- Closes one latch bay of a wafer box's door. Turned half round it must also fit the other bay. Origin: door centre; depths inward from the face.
- Bay: x 48 to 179.5, y ±150.5, corners R17, less a 52 mm wide pad that runs from x 48 to its round end about (70, 105), and a 15 mm boss at (70, -105).
- Catch edges at depth 12.4, 10 to 10.5 wide: (88, ±150.3); x 179.3 and 107.4, at y ±52 and ±100; x 49.4, y ±52.
- Key: head 13.5 x 5, enters upright at (129, 0), turns behind this piece and may pull with 10 N.
- Cam on that axis: disc 75 across, front at depth 3.25. Two opposite spring noses at radius 41.5 yield 2.5 mm inward. They must hold the cam at both ends of a 90 degree turn.
- Two bars, 39 wide, x 129, front at depth 8.75; each tips outward with 235 N mm.
- Ribs in the bay carry the piece at depth 2.5. A pair of them flanks each bar, 39.8 apart.
- Removable; 200,000 a year.

Twelve catch edges are on offer, and the piece must come off again, so it snaps in with twelve hooks. PC takes the strain: an arm 10 mm long and 1.5 mm thick, bent by 0.8 mm, sees 3 x 1.5 x 0.8 / (2 x 10²) = 1.8% for a moment. The six outer barbs stand beyond the plate's edge, and each inner one has a window over it, so an injection mould forms them all without slides.

The plate is 2.5 mm thick and clears the bay by 0.6 mm, and the boss by 0.25 mm. Its key slot is 5.3 x 14 mm with a lead-in.

On the back, a ring round the cam has two quarters at 41.5 mm radius and two that stand in by 2.5 mm. The noses drop off their ends at locked and open. Low beads keep the cam in place. Short tabs reach down to the bars near the hooks, so the tipping force goes into the nearest catches.

CAD program (FreeCAD, mm):

```python
"""Cover. The right bay's cover, about the door's origin. Turned half round it fits the left bay."""

from math import cos, radians, sin, tan

import FreeCAD as App
import Part
from FreeCAD import Vector

DRAFT = 1
LEAN = tan(radians(DRAFT))
PLAY = 0.25  # running fits
BARB = 0.8
THIN = 2
DOOR_W = 365
DOOR_H = 307
DOOR_R = 20
KEY_X = 129
KEY_W = 5.3
KEY_L = 14
TURN = 90
REG_X = 70
REG_Y = 105
DOOR_WALL, RIB, COVER_T, COVER_GAP = 3, 1.9, 2.5, 0.6
PANEL_X = 48
PAD_R = 26
BOSS_D = 15
TAB_L = 4
LEAD_IN = 0.8  # at the key slot
HOOK_X, HOOK_Y, HOOK_W, HOOK_WINDOW = 88, (52, 100), 10, 5
HOOK_T, HOOK_DEPTH, HOOK_NOSE, HOOK_LEDGE = 1.5, 12.5, 3, 1.4
HOOK_GAP = COVER_GAP - HOOK_DEPTH * LEAN  # from a hook's root to the edge that it catches
CAM_R = 37.5
HUB_D = 25.5
THRUST_R = 28
CAM_FRONT = 3.25
CAM_BACK = 8.5
NOSE_R, DETENT, DETENT_RAMPS = 41.5, 2.5, (7, 5)  # the detent ring steps in so far, over these angles: open, locked
BAR_W = 39
BAR_RIB_X = 5
GUIDE_X = BAR_W / 2 + PLAY + RIB / 2  # from a bar's middle to its guide ribs
COVER_X, COVER_Y = DOOR_W / 2 - DOOR_WALL - COVER_GAP, DOOR_H / 2 - DOOR_WALL - COVER_GAP
COVER_R = DOOR_R - DOOR_WALL - COVER_GAP
HOOKS = [(x, side * y, side * turn) for side in (1, -1) for x, y, turn in (  # a cover's hooks, each with its barb toward +x
    (HOOK_X, COVER_Y, 90),
    *[(x, y, 0) for x in (COVER_X, KEY_X - GUIDE_X - RIB / 2 - HOOK_GAP) for y in HOOK_Y],
    (PANEL_X + HOOK_LEDGE + HOOK_GAP, HOOK_Y[0], 180))]
UP = Vector(0, 0, 1)


def hull(near, far):
    """The solid between two polygons with parallel sides."""
    rings = [near, far]
    for i in range(len(near)):
        rings.append([near[i - 1], near[i], far[i], far[i - 1]])
    faces = [Part.Face(Part.makePolygon(ring + ring[:1])) for ring in rings]
    solid = Part.makeSolid(Part.makeShell(faces))
    if solid.Volume < 0:
        solid.reverse()
    return solid


def drafted(points, z, amount, angle=DRAFT):
    """Extrudes a counterclockwise polygon with draft: at a positive angle it narrows as it leaves its plane."""
    inset = abs(amount) * tan(radians(angle))
    near = [Vector(x, y, z) for x, y in points]
    far = []
    for before, point, after in zip(near[-1:] + near, near, near[1:] + near):
        m = UP.cross(point - before).normalize()
        n = UP.cross(after - point).normalize()
        far.append(point + (m + n) * (inset / (1 + m.dot(n))) + Vector(0, 0, amount))
    return hull(near, far)


def disc(x, y, r, z, amount, angle=DRAFT, start=0, sweep=360):
    """Extrudes a circle, or a sector of it, with draft."""
    far = r - abs(amount) * tan(radians(angle))
    low, high = (r, far) if amount > 0 else (far, r)
    cone = Part.makeCone(low, high, abs(amount), Vector(x, y, min(z, z + amount)), UP, sweep)
    return cone.rotated(Vector(x, y, 0), UP, start)


def patch(x0, x1, y0, y1):
    """A rectangle given by its sides."""
    return [(x0, y0), (x1, y0), (x1, y1), (x0, y1)]


def rectangle(x, y, w, h):
    """A rectangle given by its middle."""
    return patch(x - w / 2, x + w / 2, y - h / 2, y + h / 2)


def outline(inset, z):
    """The cover's outline, moved inward, without its round corners and the round end of the suction pad."""
    x0, x1, y1 = PANEL_X + COVER_GAP + inset, COVER_X - inset, COVER_Y - inset
    cx, cy = COVER_X - COVER_R, COVER_Y - COVER_R
    pad = PAD_R + COVER_GAP + inset
    return [Vector(x, y, z) for x, y in (
        (x0, -y1), (cx, -y1), (cx, -cy), (x1, -cy), (x1, cy), (cx, cy), (cx, y1), (x0, y1),
        (x0, REG_Y + pad), (REG_X, REG_Y + pad), (REG_X, REG_Y - pad), (x0, REG_Y - pad))]


def polar(r, angle):
    """A point about the key's axis."""
    return Vector(KEY_X + r * cos(radians(angle)), r * sin(radians(angle)), 0)


def detent(grow, angle):
    """The detent ring's profile, filled: a disc with two higher quarters."""
    depth = COVER_T - CAM_BACK + PLAY
    high, low = NOSE_R + grow, NOSE_R - DETENT + grow
    # The seams of the cones lie where the profile leaves them out
    body = disc(KEY_X, 0, low, -COVER_T, depth, angle, TURN / 2)
    rim = disc(KEY_X, 0, high, -COVER_T, depth, angle, 1.5 * TURN)
    quarters = []
    for turn in (0, 180):
        a = polar(low, turn - DETENT_RAMPS[1])
        b = polar(high, turn - 0.5)
        c = polar(high, turn + TURN + 0.5)
        d = polar(low, turn + TURN + DETENT_RAMPS[0])
        # The ramps run on past both circles
        corners = [a * 2 - b, b * 2 - a, polar(2 * high, turn + TURN / 2), c * 2 - d, d * 2 - c]
        quarters.append(rim.common(drafted([(v.x, v.y) for v in corners], -COVER_T, depth, angle)))
    return body.multiFuse(quarters).removeSplitter()


# Plate, with a window over each inner barb, and the upright slot that a T key turns behind (SEMI E62)
plate = hull(outline(0, -COVER_T), outline(COVER_T * LEAN, 0))
plate = plate.multiFuse([
    disc(COVER_X - COVER_R, COVER_Y - COVER_R, COVER_R, -COVER_T, COVER_T, DRAFT, 0, 90),
    disc(COVER_X - COVER_R, COVER_R - COVER_Y, COVER_R, -COVER_T, COVER_T, DRAFT, -90, 90),
]).removeSplitter()
holes = [
    disc(REG_X, REG_Y, PAD_R + COVER_GAP, -COVER_T, COVER_T, -DRAFT, -90, 180),
    drafted(rectangle(KEY_X, 0, KEY_W, KEY_L), -COVER_T, COVER_T, -DRAFT),
    disc(REG_X, -REG_Y, BOSS_D / 2 + PLAY, -COVER_T, COVER_T, -DRAFT),
]
for x, y, turn in HOOKS:
    if x < COVER_X and abs(y) < COVER_Y:  # the other barbs stand outside the plate
        x0 = x if turn == 0 else x - HOOK_WINDOW
        window = patch(x0, x0 + HOOK_WINDOW, y - HOOK_W / 2, y + HOOK_W / 2)
        holes.append(drafted(window, -COVER_T, COVER_T, -DRAFT))
for hole in holes:
    plate = plate.cut(hole)

# The slot's lead-in, and the ring round it
plate = plate.cut(drafted(rectangle(KEY_X, 0, KEY_W + LEAD_IN, KEY_L + LEAD_IN), 0, -LEAD_IN, 35))
groove = disc(KEY_X, 0, HUB_D / 2 + 0.5, 0, -0.4, 20).cut(disc(KEY_X, 0, HUB_D / 2 - 0.5, 0, -0.4, -20))
plate = plate.cut(groove)

# Detent ring: two quarters stand in, and the cam's fingers drop off their ends
pieces = [detent(THIN, DRAFT).cut(detent(0, -DRAFT))]

# Beads keep the cam in its ring. Tabs keep the bars on their beds, and the cover true between the guide ribs
bead = COVER_T + PLAY - CAM_FRONT
seam = 79  # within a straight bead
ring = disc(KEY_X, 0, THRUST_R, -COVER_T, bead, DRAFT, seam)
ring = ring.cut(disc(KEY_X, 0, THRUST_R - THIN, -COVER_T, bead, -DRAFT, seam))
beads = []
for x in (KEY_X - BAR_RIB_X, KEY_X + BAR_RIB_X):
    for y0, y1 in ((HUB_D / 2, CAM_R), (-CAM_R, -HUB_D / 2)):
        beads.append(drafted(patch(x - 0.5, x + 0.5, y0, y1), -COVER_T, bead))
pieces.append(ring.multiFuse(beads).removeSplitter())

tab_x, tab_y = (BAR_W + 2 * PLAY - TAB_L) / 2, (HOOK_W + 2 * THIN) / 2
for y in HOOK_Y:
    for side in (1, -1):
        for dx in (-tab_x, tab_x):
            for dy in (-tab_y, tab_y):
                tab = rectangle(KEY_X + dx, side * y + dy, TAB_L, RIB)
                pieces.append(drafted(tab, -COVER_T, COVER_T - CAM_BACK))

# Snap hooks: round the edge, and beside the bars
tip, end = HOOK_GAP + BARB, -HOOK_DEPTH - HOOK_NOSE
profile = [Vector(x, -HOOK_W / 2, z) for x, z in (
    (0, -COVER_T), (0.2, -HOOK_DEPTH), (tip, -HOOK_DEPTH), (tip, -HOOK_DEPTH - 0.5),
    (0, end), (0.25 - HOOK_T, end), (-HOOK_T, -COVER_T))]
hook = Part.Face(Part.makePolygon(profile + profile[:1])).extrude(Vector(0, HOOK_W, 0))
for x, y, turn in HOOKS:
    pieces.append(hook.rotated(Vector(0, 0, 0), UP, turn).translated(Vector(x, y, 0)))

result = plate.multiFuse(pieces).removeSplitter()
Part.show(result)
```
